What it does: closes the back and the left side of the floor cabinet under a torch-cleaning station, and helps to carry the top.

Neighbours, measured from the cabinet's front left corner and from the top of its floor plate:
- Floor and top plates, each 525 wide × 540 deep, 522 apart.
- Front panel, 2 thick, over the full width.
- Right-hand wall, ending 538 behind the front.
- A drawer channel, 55 to 470 across and 426 to 493 up, whose rear end is held by the back at 538.

Load: about 36 kg of cleaning units and fluid on the top.

Surroundings: spatter and dust. Cords hang behind the cabinet, so nothing may stick out there.

Needed: 300 a year.

Back and side are one sheet with one bend, so the rear left corner needs no weld and is stiff from the start. The back is 525 wide and 522 high, and fits between floor and top. The side runs 538 mm forward from the back's outer face and ends against the inside of the front panel.

The material is 2 mm mild steel, which welds readily to the floor plate and the drawer channel. 36 kg is little for walls that the bend stiffens, so no ribs are needed. The inside radius is 2 mm, equal to the thickness.

There are no holes: the channel is welded to the inner face, and the outside stays smooth for the cords. The blank is about 1,060 × 522 mm, cut by laser, bent once on the brake, and powder coated after welding against spatter and rust.

The part in CadQuery (millimetres):

```python
"""Cabinet back. x runs from the cabinet's right edge to its left, y up from the ground (the top of the floor plate is at y = 66), and z backward from the back's inner face."""

import cadquery as cq

TRAY_T = 2
CABINET_W, CABINET_D, CABINET_Z, CABINET_T = 525, 540, (62, 592), 4

thickness = TRAY_T
z0, z1 = CABINET_Z[0] + CABINET_T, CABINET_Z[1] - CABINET_T
length = CABINET_D - TRAY_T
back = 2 * thickness  # What the bend takes of each leg; its inside radius is one thickness.
end = thickness - length

result = (
    cq.Workplane("XZ", origin=(0, z1, 0))
    .moveTo(0, 0)
    .lineTo(CABINET_W - back, 0)
    .tangentArcPoint((CABINET_W - thickness, thickness - back), relative=False)
    .lineTo(CABINET_W - thickness, end)
    .lineTo(CABINET_W, end)
    .lineTo(CABINET_W, thickness - back)
    .tangentArcPoint((CABINET_W - back, thickness), relative=False)
    .lineTo(0, thickness)
    .close()
    .extrude(z1 - z0)
)
```
